Please design the pin for a small plastic hinge on a cleanroom box; two per box, 20,000 a year.

Datum: the middle of the hinge on its axis, positive towards the outside of the box. Three moving lugs, each 3 mm thick with a 3.2 mm bore, are centred at −6.5, 0 and +6.5 mm. Three fixed polycarbonate cheeks, each 3 mm thick with a 3.0 mm bore, are centred at −3.25, +3.25 and +9.75 mm. The outermost cheek face, at +11.25 mm, is flat for 4 mm round the bore.

The lugs swing through 180 degrees by hand and must never be pinched. The shut lid pulls on each hinge with a steady 2.5 N. The pin goes in from the outside, must not creep out or crack the plastic, and is washed in deionised water at 50 °C without grease.

Strength settles nothing here: 2.5 N on a 3 mm shank is 0.35 MPa in shear. Corrosion and retention do. Stainless steel 304 stands the wash, and at 20,000 a year a pin headed from wire in one blow wastes almost nothing.

The shank is 3 mm, so the lugs run free on it, and it reaches −8 mm, the far face of the last lug. A 1 mm taper on the tip helps it find the bores.

A head 5 mm across and 1.2 mm thick seats on the outer cheek. The push home ends there, so it cannot squeeze a lug.

To hold it, a diamond knurl 2.5 mm long and 3.25 mm over its teeth lies within the outer cheek only. Pressed in cold, it would stress the polycarbonate and craze it, so it is sunk ultrasonically and the plastic flows round the teeth.

The part in FreeCAD (millimetres):

```python
"""Hinge pin. The origin is the middle of the hinge, and the head is at +z. The rolled knurl is drawn plain, over its teeth"""

import FreeCAD as App
import Part
from FreeCAD import Vector

HINGE_W = 16
PIN_D = 3
KNURL_D = 3.25
HEAD_D = 5
HEAD_H = 1.2
POINT = 1
LUG_T = 3
END_PLAY = 0.25
LUG_PITCH = (HINGE_W - LUG_T) / 2
CHEEK_T = LUG_PITCH - LUG_T - 2 * END_PLAY
TIP, NECK = -HINGE_W / 2, 1.5 * LUG_PITCH + CHEEK_T / 2
KNURL_FROM = NECK - CHEEK_T + 0.5
PIN_PROFILE = [(0, TIP), ((PIN_D - POINT) / 2, TIP), (PIN_D / 2, TIP + POINT), (PIN_D / 2, KNURL_FROM - 0.2),
               (KNURL_D / 2, KNURL_FROM), (KNURL_D / 2, NECK), (HEAD_D / 2, NECK), (HEAD_D / 2, NECK + HEAD_H - 0.4),
               (HEAD_D / 2 - 0.4, NECK + HEAD_H), (0, NECK + HEAD_H)]

points = [Vector(x, 0, z) for x, z in PIN_PROFILE]
profile = Part.Face(Part.makePolygon(points + points[:1]))
pin = profile.revolve(Vector(0, 0, 0), Vector(0, 0, 1), 360)

result = pin
Part.show(result)
```
